The rear service hatch of a hospital robot is held at its top by one central lock. At each upper corner it needs something to be held against.

- Datum: the outer face of the grey shell at the edge over the hatch opening, at a point where the shell's corner faces 43° away from straight back.
- The shell is 3 mm ABS, curved to 115 mm radius in plan. No screw may show outside.
- The hatch's top edge is 1 mm below the shell's edge. From 12 mm below the shell's edge downward, the hatch's inner face lies 6 mm behind the datum face; above that it slants outward.
- Worst load: a person's push of 200 N on that corner.
- The same piece should serve left and right.
- 400 a year.

The stop must hold on to a curved shell from inside and reach down behind the hatch. I give it a pad, 44 × 32 mm, whose front follows the shell's inner face with 0.15 mm for adhesive, so nothing shows outside.

A round nose, 14 mm thick, runs down through the pad and 24 mm past the shell's edge. That length matters: the hatch's upper margin slants outward, and only the last 12 mm of the nose meet its true inner face. Being round, the nose touches the curved hatch along one line. With 200 N at its tip it sees 200 × 24 / 269 = 18 MPa, well below what PA12 bears.

A curved seat and a nose in one small piece, 400 times a year, suit sintering, which needs no mould. The nose stands on the pad's middle, and both corners use the same piece.

The model, in CadQuery:

```python
"""Hatch stop. Bonded into the shell over the opening; the lock holds the hatch against its nose."""

import math
import cadquery as cq

WALL = 3
BOND = 0.15  # bond line between a cover and what is glued to it
DRAFT = 1.2  # sides of the grey shell and of the deck
REAR_PLAN = (445, 750, 275, 115)
HATCH_SINK = 4
HATCH_STOP_Y, HATCH_STOP, STOP_NOSE = 232, (44, 32, 14), (14, 24)  # at both upper corners: width, height, depth; diameter and length of its nose


def sin(degrees):
    return math.sin(math.radians(degrees))


def cos(degrees):
    return math.cos(math.radians(degrees))


def tan(degrees):
    return math.tan(math.radians(degrees))


def corner_centre(plan, taper=0):
    tip, bow, half, radius = plan
    side = (half - (tip - bow) * tan(taper)) * cos(taper) - radius
    ahead = math.sqrt((bow - radius) ** 2 - side**2)
    return tip - bow + ahead * cos(taper) + side * sin(taper), side * cos(taper) - ahead * sin(taper)


(wide, high, deep), (d, long) = HATCH_STOP, STOP_NOSE
radius = REAR_PLAN[3]  # the stop sits in the shell's round corner
angle = math.degrees(math.asin((HATCH_STOP_Y - corner_centre(REAR_PLAN, DRAFT)[1]) / radius))
hatch = -HATCH_SINK * cos(angle) - WALL - 0.05

skin = (
    cq.Workplane("XZ")
    .center(0, -radius)
    .circle(radius - WALL - BOND)
    .extrude(2 * high, both=True)
)
nose = (
    cq.Workplane("XZ", origin=(0, -long, hatch - d / 2))
    .circle(d / 2)
    .extrude(-(long + high))
)
stop = (
    cq.Workplane("XY")
    .center(0, high / 2)
    .rect(wide, high)
    .extrude(-deep)
    .edges("|Z")
    .fillet(6)
    .intersect(skin)
    .union(nose)
)

result = stop
```
